Turning this ring 30° on a drill chuck's sleeve lifts a pawl and frees the chuck. Positions run rearward from a shoulder on the sleeve; angles are for the locked position, and unlocking turns the ring negatively.

- Sleeve: 35.5 mm seat, 0 to 12.3 mm. Two tracks, 3 mm wide at 17.8 mm radius, 30° long, hold stops at 125° and 265°. A 5 mm track from -62° to -13.5° admits a cam. All are open at 12.3 mm and 6.8 mm deep.
- Pawl tail: 1 mm end radius near -40°, 3.9 to 9.2 mm. Press it from 17.7 to 15.5 mm radius; the pawl's pivot is at 0° and 15.25 mm radius, so the tail swings to about -43°.
- Detent: a spring hump at 30°, 12.3 to 15.1 mm, reaching 18.3 mm radius, must hold both positions.
- A pawl spring's foot slides on the bore and is pressed in as the ring goes on.
- Holding ring behind: 39.6 mm recess from 12.5 to 15.8 mm; keep dust out.
- Lettering space; gloves; -10 to 60 °C.
- 20,000 a year.

The load is only a finger's push, but the ring needs a cam, stops, seats and a grip. Moulding in PA6-GF30 makes them all at once, and 20,000 a year carries the tool.

The bore is 35.8 mm, 0.3 mm over the seat, so cold does not jam it. The ring is 15.1 mm long, and its 39 mm lip reaches into the recess behind to keep dust out.

The cam slopes from 18.1 to 15.5 mm radius over 25°, then stays level for 4.5°, so the pawl is held up without pushing the ring back. Two 3 mm lugs meet the track ends. Two seats 0.4 mm deep, 30° apart, take the hump; they are 4 mm long, so it stays in them as the ring floats.

The front of the bore flares by 0.8 mm to lead in the spring's foot. Outside are fine ribs 0.2 mm deep with 1° of draft. The sunk plain field for lettering needs a slide in the tool.

CAD program (FreeCAD, mm):

```python
"""Lock ring.

z runs forward from its rear face, which lies 15.3 mm behind the sleeve's shoulder; angles run counter-clockwise seen from the front.
"""

import math

import FreeCAD as App
import Part
from FreeCAD import Vector

GAP = 0.2
REAR_GAP = 0.5  # behind the lock ring; more than the 0.25 mm that the sleeve can float rearward
EDGE, CORNER = 0.3, 0.5  # broken edges, and how far inside the lip's outer radius the cam and lugs end
RING_Z = 7
RING_L = 14
RING_D = 42.8
RECESS_DEPTH = 3.3
FLATS_END = RING_Z + RING_L - RECESS_DEPTH
SHELL_Z = RING_Z + RING_L + GAP
BAND_Z = 12.3
PIN_SPREAD = 60
LOCK_TURN, LUG_ANGLES, LUG_D = 30, (125, 265), 3
LOCK_Z, LIP_L, LIP_D = FLATS_END + REAR_GAP, RECESS_DEPTH, 39
LOCK_L = SHELL_Z + BAND_Z - GAP - LOCK_Z
LOCK_REAR_D, RIB_D, RIB_Z = 39.8, 40.6, 5.3
RIBS, GROOVE_W, GROOVE_DEPTH, RIB_DRAFT = 120, 0.9, 0.2, 1
FIELD_ARC, FIELD_Z, FIELD_END, FIELD_DEPTH = (163.5, 244.5), 6.8, 14.3, 0.3  # plain field for the lettering
LOCK_BORE, DRAFT = 35.8, 1
LOCK_LEAD, LOCK_LEAD_L = 0.8, 1.5  # leads the pawl spring into the bore
DETENT_SEAT_L = 4  # the seats take the whole spring wherever the ring floats
LOCK_FRONT_BORE = LOCK_BORE + 2 * (LOCK_L - LOCK_LEAD_L - DETENT_SEAT_L) * math.tan(math.radians(DRAFT))
LUG_TOP_R, LUG_L = 16.5, 6
CAM_TOP_R, CAM_DWELL, CAM_RAMP = 15.5, (-11, -15.5), [(16.85, -28), (18.1, -40.5)]  # it runs away from the pawl's pivot
DETENT_SEAT_R, DETENT_SEAT_DEPTH = 1.5, 0.4

ORIGIN, Z_AXIS = Vector(0, 0, 0), Vector(0, 0, 1)


def polar(r, angle, z=0):
    return Vector(r * math.cos(math.radians(angle)), r * math.sin(math.radians(angle)), z)


def polygon(*points):
    return Part.Face(Part.makePolygon(list(points) + [points[0]]))


def half_section(*corners):
    """A face to revolve about z, from corners (diameter, z)."""
    return polygon(*[Vector(d / 2, 0, z) for d, z in corners])


def groove(end):
    """A vee between two ribs of the lock ring; it runs out on the rear cone, and follows the draft up to end."""
    root_r = RIB_D / 2 - GROOVE_DEPTH
    vee = polygon(
        Vector(root_r, 0, RIB_Z),
        Vector(root_r + 2 * GROOVE_DEPTH, -GROOVE_W, RIB_Z),
        Vector(root_r + 2 * GROOVE_DEPTH, GROOVE_W, RIB_Z))
    upper = vee.extrude(Vector(-math.tan(math.radians(RIB_DRAFT)), 0, 1) * (end - RIB_Z))
    lower = vee.extrude(Vector(0, 0, LIP_L - RIB_Z))
    return upper.fuse(lower)


def rib_d(z):
    return RIB_D - 2 * (z - RIB_Z) * math.tan(math.radians(RIB_DRAFT))


def field(outer_d):
    """The room over the lock ring's plain field, out to outer_d."""
    section = half_section(
        (rib_d(FIELD_Z) - 2 * FIELD_DEPTH, FIELD_Z), (outer_d, FIELD_Z), (outer_d, FIELD_END),
        (rib_d(FIELD_END) - 2 * FIELD_DEPTH, FIELD_END))
    room = section.revolve(ORIGIN, Z_AXIS, FIELD_ARC[1] - FIELD_ARC[0])
    return room.rotated(ORIGIN, Z_AXIS, FIELD_ARC[0])


full, stub = groove(LOCK_L + 1), groove(FIELD_Z + 1)
ring = half_section(
    (0, 0), (LIP_D, 0), (LIP_D, LIP_L), (LOCK_REAR_D, LIP_L), (RIB_D, RIB_Z),
    (rib_d(LOCK_L - EDGE), LOCK_L - EDGE), (rib_d(LOCK_L) - 2 * EDGE, LOCK_L), (0, LOCK_L)).revolve(ORIGIN, Z_AXIS, 360)
ring = ring.cut(field(RING_D))
ring = ring.cut([(stub if FIELD_ARC[0] < a < FIELD_ARC[1] else full).rotated(ORIGIN, Z_AXIS, a)
                 for a in range(0, 360, 360 // RIBS)])
bore = half_section(  # bore and its lead-in
    (0, DETENT_SEAT_L), (LOCK_BORE, DETENT_SEAT_L), (LOCK_FRONT_BORE, LOCK_L - LOCK_LEAD_L),
    (LOCK_FRONT_BORE + 2 * LOCK_LEAD, LOCK_L), (0, LOCK_L)).revolve(ORIGIN, Z_AXIS, 360)
ring = ring.cut(bore)

# the cam that presses the pawl's tail
draw_in = LUG_L * math.tan(math.radians(DRAFT))  # what the draft takes off each side at the top
start, end = CAM_DWELL[0], CAM_RAMP[-1][1]
wedge = polygon(Vector(0, 0, LIP_L), polar(RIB_D, end, LIP_L), polar(RIB_D, start, LIP_L))
# leaning along its bisector, the wedge gets the draft on both flanks
lean = draw_in / math.sin(math.radians((start - end) / 2))
cam = wedge.extrude(polar(lean, (start + end) / 2, LUG_L))
dwell = Part.makeCone(CAM_TOP_R, CAM_TOP_R + draw_in, LUG_L, Vector(0, 0, LIP_L))
crest = polar(CAM_TOP_R, CAM_DWELL[1], LIP_L)
middle, toe = (polar(r, a, LIP_L) for r, a in CAM_RAMP)
circle = Part.Circle(crest, middle, toe)
ramp = Part.makeCone(circle.Radius, circle.Radius + draw_in, LUG_L, circle.Center)
ramp = ramp.rotated(circle.Center, Z_AXIS, 180)  # keeps the seam off the cam
cam = cam.cut(dwell).cut(ramp)

# two stop lugs
lug = Part.makeCone(LUG_D / 2, LUG_D / 2 - draw_in, LUG_L, Vector(LUG_TOP_R + LUG_D / 2, 0, LIP_L))
lugs = [lug.rotated(ORIGIN, Z_AXIS, a) for a in LUG_ANGLES]

limit = Part.makeCylinder(LIP_D / 2 - CORNER, LUG_L, Vector(0, 0, LIP_L))
ring = ring.multiFuse([s.common(limit) for s in [cam] + lugs])

# lip, with the detent's two seats
lip = Part.makeCylinder(LOCK_BORE / 2, DETENT_SEAT_L)
seats = [Part.makeCylinder(DETENT_SEAT_R, DETENT_SEAT_L,
                           polar(LOCK_BORE / 2 + DETENT_SEAT_DEPTH - DETENT_SEAT_R, PIN_SPREAD / 2 + a))
         for a in (0, LOCK_TURN)]
ring = ring.cut(lip.multiFuse(seats))

result = ring.removeSplitter()
Part.show(result)
```
